One rod has to clamp an air piston to its stem, work two position cams and show from outside that a valve is open. Heights count from the piston's washer, 10 mm across, above which 8.5 mm of the stem's M5 thread stands; the joint is tightened to 2 Nm from the rod's far end. The rod moves 8 mm and runs in a fixed 6 mm bush lying from 23.3 to 27.3 mm. Two cams, 5 mm long with 6 mm bores, are slid on and locked by set screws at about 32.3 and 39.5 mm. A box wall with a 7 mm hole has its outer face at 59 mm; the tip must stay inside it when shut and be plain to see when open.

The rod doubles as the piston's nut, which saves a separate nut and keeps flag, cams and piston on one axis. It is turned from 7075 and anodised red so that the tip shows.

Its head is 9 mm in diameter and 14 mm long, with 10 mm of M5 thread for the 8.5 mm of stem. At full lift the head's end reaches 22 mm, 1.3 mm short of the bush.

The shank is 5.97 mm throughout, so it slides in the 6 mm bush and the cams pass over the tip and can be set anywhere along it. At 58.3 mm overall, the tip sits 0.7 mm inside the wall's face when shut and 7.3 mm outside when open.

Two flats, 5 mm across and 6 mm long, take a spanner at the tip. Taken as a 5 mm round at the flats, the rod sees at most 81 MPa from the 2 Nm.

The model, in CadQuery:

```python
"""Flag rod."""

import math
import cadquery as cq

TAIL_D = 5
TAIL_PITCH = 0.8
EDGE = 0.5
PISTON_AT = 35
PISTON_T = 5
HUB_H = 2.5
PISTON_H = PISTON_T + HUB_H
WASHER_AT = PISTON_AT + PISTON_H
WASHER_T = 1  # ISO 7089, M5
ROD_AT, FLAG_AT, ROD_D, HEAD_D, HEAD_L, ROD_FLATS, FLATS_L = WASHER_AT + WASHER_T, 101.8, 5.97, 9, 14, 5, 6
ROD_L = FLAG_AT - ROD_AT
ROD_TAP = (TAIL_D, TAIL_PITCH, 10, 11.5)


def tapped(d, pitch, thread, depth):
    """A blind tapped hole with its 118 degree point, up from z = 0."""
    drill = d - pitch
    point = drill / 2 / math.tan(math.radians(59))
    return (
        cq.Workplane("XZ")
        .polyline([
            (0, 0),
            (d / 2, 0),
            (d / 2, thread),
            (drill / 2, thread),
            (drill / 2, depth),
            (0, depth + point),
        ])
        .close()
        .revolve(360, (0, 0), (0, 1))
    )


rod = (
    cq.Workplane("XY")
    .circle(HEAD_D / 2)
    .extrude(HEAD_L)
    .faces(">Z")
    .workplane()
    .circle(ROD_D / 2)
    .extrude(ROD_L - HEAD_L)
    .faces(">Z")
    .edges()
    .chamfer(EDGE)
    .cut(tapped(*ROD_TAP))
)

# spanner flats
flats = (
    cq.Workplane("XY", origin=(0, 0, ROD_L))
    .rarray(1, ROD_FLATS + ROD_D, 1, 2)
    .rect(ROD_D, ROD_D)
    .extrude(-FLATS_L)
)

result = rod.cut(flats)
```
